You are designing the upright of a gantry robot's column, which also hides its cables. Datum: centre of the upright's foot, Z up, Y along the beam.

- Below: a base plate at Z 0. Above: a 380 mm square flange, underside at Z 1,390, with a 124 × 44 mm cable slot in its middle.
- On the −X side a welded foot, 160 mm wide, reaches up to Z 587.
- On the +Y side a flat connector plate, 160 wide and 180 high, is centred at Z 280. It has four M5 screws at ±70 across and ±80 up. Its fittings reach inside, within 118 × 128 mm.

Worst load: 2.8 kN along Y at Z 1,870 when the carriage hits its end stop, plus 1.5 kN m the same way from the beam's weight, which rests inward of the column. Room: 200 mm square. Indoors, dusty. 120 a year.

The upright needs bending stiffness both ways, a hollow middle for the cables and a flat face 160 mm wide. Square hollow section in S235 gives all three and welds to its neighbours. At 180 mm across with 9 mm corners, the flat is 162 mm, just enough for the connector plate.

The window is 126 × 140 mm, which clears the fittings by about 4 mm a side or more and leaves wall for the four M5 threads, cut straight into the 5 mm wall. It is also the weak point. Taking 630 mm² out of one face leaves a section modulus of about 105 × 10³ mm³. At the window's lower edge the moment is 2.8 kN × 1.66 m + 1.5 kN m = 6.1 kN m, so the stress is 58 MPa, far below yield. A thicker wall isn't needed.

The tube is sawn to 1,390 mm and the window is milled with 10 mm corners. It is painted after welding.

CAD program (CadQuery, mm):

```python
"""Column tube."""

import cadquery as cq

COLUMN, COLUMN_WALL, COLUMN_R = 180, 5, 9
BASE_T = 20
JOINT_Z = 1430
FLANGE_T = 20
TUBE_L = JOINT_Z - FLANGE_T - BASE_T
WINDOW, WINDOW_Z = (126, 140, 10), 300  # cable window in the column
INLET_SCREWS = [(x, z) for x in (-70, 70) for z in (-80, 80)]

bore = (
    cq.Workplane("XY")
    .rect(COLUMN - 2 * COLUMN_WALL, COLUMN - 2 * COLUMN_WALL)
    .extrude(TUBE_L)
    .edges("|Z")
    .fillet(COLUMN_R - COLUMN_WALL)
)
tube = (
    cq.Workplane("XY")
    .rect(COLUMN, COLUMN)
    .extrude(TUBE_L)
    .edges("|Z")
    .fillet(COLUMN_R)
    .cut(bore)
)

inlet = cq.Workplane("XZ", origin=(0, COLUMN / 2, WINDOW_Z - BASE_T))
window = inlet.rect(WINDOW[0], WINDOW[1]).extrude(COLUMN_WALL).edges("|Y").fillet(WINDOW[2])
screws = inlet.pushPoints(INLET_SCREWS).circle(5 / 2).extrude(COLUMN_WALL)

result = tube.cut(window).cut(screws)
```
